A removable strip is needed to hold the top or bottom edge of a door's pane from behind. There are four per cabinet, so 4,000 a year.

The door's rail is a 20 mm thick tube. Take zero at its back face and at its edge towards the glass. Pilots for ST3.5 screws are 7.5 mm in from that edge, 120 mm either side of the rail's middle. The pane's rubber channel lies in front of the back face; its near side should be held 10.9 mm down, and it reaches 12 mm out from the rail.

A magnetic catch stands behind the rail from 15 mm in. At each end a similar strip runs down the pane's long edge, leaving 378 mm between the two. The owner removes this one to replace glass.

The screws are on the rail's back and the rubber is 10.9 mm deeper, so the strip is a Z: a flange on the rail, a web down beside it and a foot on the channel. I fold it from 1 mm DC01, laser cut, and powder coat it.

The flange runs 14.5 mm in from the rail's edge, just short of the catch at 15 mm. The web stands 0.5 mm off the rail, so an uneven tube or a thick coat doesn't hold the bead up. The foot reaches 12 mm out and covers the whole channel.

Depth is fixed by the folds: when the flange is screwed down, the foot is at 10.9 mm. It needs no sideways adjustment, so two 4 mm holes for the ST3.5 screws are enough.

At 377 mm long, it drops between its neighbours with 1 mm to spare. The free corners are rounded to 2 mm.

CAD program (CadQuery, mm):

```python
"""Short door bead.

The origin lies on the rail's back face, midway between the screws and 7.5 mm in from the rail's edge.
Y points towards the glass and Z to the rear, away from the rail.
"""

import cadquery as cq

WIDTH = 1000
OVERHANG = 5
POST_W = 35
WALL = 1  # thickness of the sheet
CUT_SHORT = 1
CORNER_R = 2
X_OUT = WIDTH / 2 - OVERHANG
X_IN = X_OUT - POST_W
PAN_CLEAR = 4
HINGE_GAP, MEETING_GAP = 5, 6
DOOR_TUBE, DOOR_T = 25, 20  # width and thickness of the door's tubes
X_MEET, X_HUNG = (MEETING_GAP + DOOR_TUBE) / 2, X_IN - HINGE_GAP - DOOR_TUBE / 2
DOOR_W = X_HUNG - X_MEET + DOOR_TUBE
LIP = 12
LIP_T = 1.5
GLASS = 3
RUBBER = 1
FIN = 2
SQUEEZE = 1.4
REBATE = GLASS + 2 * (RUBBER + FIN) - SQUEEZE
BEAD_EDGE, BEAD_TAIL, BEAD_PLAY = 7.5, 7, 0.5  # screw line from a tube's edge; flange beyond it; room beside the web
SHORT_SCREWS = (-120, 120)

length = DOOR_W - 2 * DOOR_TUBE - 2 * LIP

y, z = BEAD_EDGE + BEAD_PLAY, LIP_T + REBATE - DOOR_T

# Sheet bent at an inside radius of one thickness
inside = cq.selectors.NearestToPointSelector((0, y, 0)) + cq.selectors.NearestToPointSelector(
    (0, y + WALL, z + WALL)
)
outside = cq.selectors.NearestToPointSelector((0, y + WALL, WALL)) + cq.selectors.NearestToPointSelector(
    (0, y, z)
)

result = (
    cq.Workplane("YZ")
    .polyline(
        [
            (-BEAD_TAIL, 0),
            (y, 0),
            (y, z),
            (BEAD_EDGE + LIP, z),
            (BEAD_EDGE + LIP, z + WALL),
            (y + WALL, z + WALL),
            (y + WALL, WALL),
            (-BEAD_TAIL, WALL),
        ]
    )
    .close()
    .extrude((length - CUT_SHORT) / 2, both=True)
    .edges("|X")
    .edges(inside)
    .fillet(WALL)
    .edges("|X")
    .edges(outside)
    .fillet(2 * WALL)
    .faces("<Y or >Y")
    .edges("|Z")
    .fillet(CORNER_R)
    .copyWorkplane(cq.Workplane("XY", origin=(0, 0, WALL)))
    .pushPoints([(x, 0) for x in SHORT_SCREWS])
    .hole(PAN_CLEAR)
)
```
